Each heater takes two of these blocks, so we need 6,000 a year. A block stands on a flat plate at up to 120 °C and passes the heat to nine flat-bottomed glass vials, 21 mm in diameter and 70 mm tall, which go in and out by hand from above.

The outline is the standard one for heat blocks, 76 x 95 mm and 51 mm high, because customers swap blocks between heaters. The bay leaves about 1 mm of play.

The top ends up 4 mm below the housing, so a hot block is lifted by a 4 mm rod with 6 mm of M4 thread, screwed in from above. A 3 mm probe must also be able to measure inside the block. One block should weigh no more than 0.7 kg. It is washed, and sometimes autoclaved.

Aluminium 6061-T6 conducts well, and at 218 cm³ the block weighs 0.59 kg; brass would weigh about 1.86 kg. It is milled from bar and anodised for washing and the autoclave.

Nine bores in three rows of three just fit the short side: at a pitch of 24.3 mm, 2.6 mm of metal stays between bores and 2.85 mm outside them. The long side has room for 31 mm, which leaves 9.3 mm webs. The bores are 21.7 mm, so a vial drops in freely with a narrow air gap. They are 45 mm deep, with a 6 mm floor below, and vials stand 25 mm proud for the fingers.

One wide web takes the lifting hole, M4 and 9 mm deep. Its 3.3 mm core runs on to 24 mm as the probe's well, so one position serves both. The price is that the hole lies 15.5 mm off centre, and the block hangs slightly tilted. The base is flat, with its edges broken by 0.3 mm.

The model, in CadQuery:

```python
"""Block."""

import cadquery as cq

BLOCK = (76, 95, 51)
BLOCK_R = 0.5
BLOCK_EDGE = 0.3
BORE_D, BORE_PITCH, BORE_LEAD = 21.7, (24.3, 31), 0.5
BORE_DEPTH = 45
LIFT_AT, LIFT_D, LIFT_LEAD = (0, -BORE_PITCH[1] / 2), 4, 0.4  # M4, for the lifter
LIFT_DEPTH, PROBE_D, PROBE_DEPTH = 9, 3.3, 24  # its core hole runs on as the well for a 3 mm probe

length, width, height = BLOCK
block = (
    cq.Workplane("XY")
    .box(length, width, height, centered=(True, True, False))
    .edges("|Z")
    .fillet(BLOCK_R)
    .faces("|Z")
    .edges()
    .chamfer(BLOCK_EDGE)
)
block = (
    block.faces(">Z")
    .workplane(origin=(0, 0, height))
    .rarray(*BORE_PITCH, 3, 3)
    .cskHole(BORE_D, BORE_D + 2 * BORE_LEAD, 90, BORE_DEPTH)
)
block = (
    block.faces(">Z")
    .workplane(origin=(0, 0, height))
    .pushPoints([LIFT_AT])
    .cskHole(LIFT_D, LIFT_D + 2 * LIFT_LEAD, 90, LIFT_DEPTH)
    .faces(">Z")
    .workplane(origin=(0, 0, height))
    .pushPoints([LIFT_AT])
    .hole(PROBE_D, PROBE_DEPTH)
)

result = block
```
